A ward robot's battery stands in a shallow well and needs a part that holds it down, also if the robot falls over. The battery is 220 mm wide and weighs 6 kg (59 N). Its top lies 42 mm above the deck on either side of it. The deck has an M5 thread on each side, 128 mm from the battery's middle, and its edge is 113 mm from that middle. The battery's leads rise from its top 40 mm ahead of the threads' line. Staff change the battery, so the part must come off quickly from above. Indoor use; 300 a year.

One hat-shaped strip does the job with two screws. It is laser cut from 2 mm S235, bent four times and powder coated. The legs stand 223 mm apart inside, which leaves the battery 1.5 mm each side. The top's underside is 46 mm above the deck, 4 mm over the battery, so a 6 mm foam pad between them is squeezed by 2 and keeps the battery from rattling.

If the battery hangs in the strap, 59 N in the middle of a 225 mm span gives 3.3 N m. A section of 30 x 2 has 20 mm³, so that is 166 MPa at worst while the robot lies still. Sheet of 1.5 mm would reach 295 MPa and yield. A fall jolts harder, and from 1.4 times the weight (235 / 166) the strap can bend for good in the middle. It then bows away from the battery's flat top, which bears near the legs instead: with half the load 20 mm from each leg, 20 mm³ yields there at 2 x 235 = 470 N, eight times the weight. A strap that a fall has bent must be replaced. At 30 mm wide the strap stays behind the leads. Each foot runs 9 mm past the middle of its 5.5 mm hole.

The part in CadQuery (millimetres):

```python
"""Battery strap. It stands on the deck, and presses the battery down through the foam under it.

y runs along the battery's width, from its middle; z counts from the floor, so the deck's top lies at 195.
"""

import cadquery as cq

CLEAR = {3: 3.4, 4: 4.5, 5: 5.5, 6: 6.6, 8: 9}
SHEET = 2
PLATE_Z = 80
PLATE_T = 5
DECK_Z = 190
DECK_T = 5
BATTERY = (220, 124, 150)
STRAP_W = 30
STRAP_PLAY = 1.5
STRAP_GAP = 4
STRAP_SCREW_X = 128


def mirrored(points):
    """The points, and their mirror images in x in the opposite order."""
    return [*points, *[(-p[0], *p[1:]) for p in reversed(points) if p[0]]]


PLATE_TOP = PLATE_Z + PLATE_T
DECK_TOP = DECK_Z + DECK_T
BATTERY_Z = PLATE_TOP + SHEET
STRAP_Z = BATTERY_Z + BATTERY[2] + STRAP_GAP

# the strap's inner faces, the ends of its feet, and the middle heights of its sheet
y, end = BATTERY[0] / 2 + STRAP_PLAY, STRAP_SCREW_X + 9
low, high = DECK_TOP + SHEET / 2, STRAP_Z + SHEET / 2

under = mirrored([(end, DECK_TOP), (y, DECK_TOP), (y, STRAP_Z)])
over = mirrored([(end, DECK_TOP + SHEET), (y + SHEET, DECK_TOP + SHEET), (y + SHEET, STRAP_Z + SHEET)])

strap = (
    cq.Workplane("YZ")
    .workplane(offset=-STRAP_W / 2)
    .polyline([*under, *reversed(over)])
    .close()
    .extrude(STRAP_W)
)

# inside of the bends, then outside
strap = (
    strap.edges("|X")
    .filter(lambda e: abs(e.Center().y) < STRAP_SCREW_X and low < e.Center().z < high)
    .fillet(SHEET)
)
strap = (
    strap.edges("|X")
    .filter(lambda e: abs(e.Center().y) < STRAP_SCREW_X and not low < e.Center().z < high)
    .fillet(2 * SHEET)
)

screws = (
    cq.Workplane("XY", origin=(0, 0, low - SHEET))
    .pushPoints(mirrored([(STRAP_SCREW_X, 0)]))
    .circle(CLEAR[5] / 2)
    .extrude(2 * SHEET)
    .rotate((0, 0, 0), (0, 0, 1), 90)
)

result = strap.cut(screws)
```
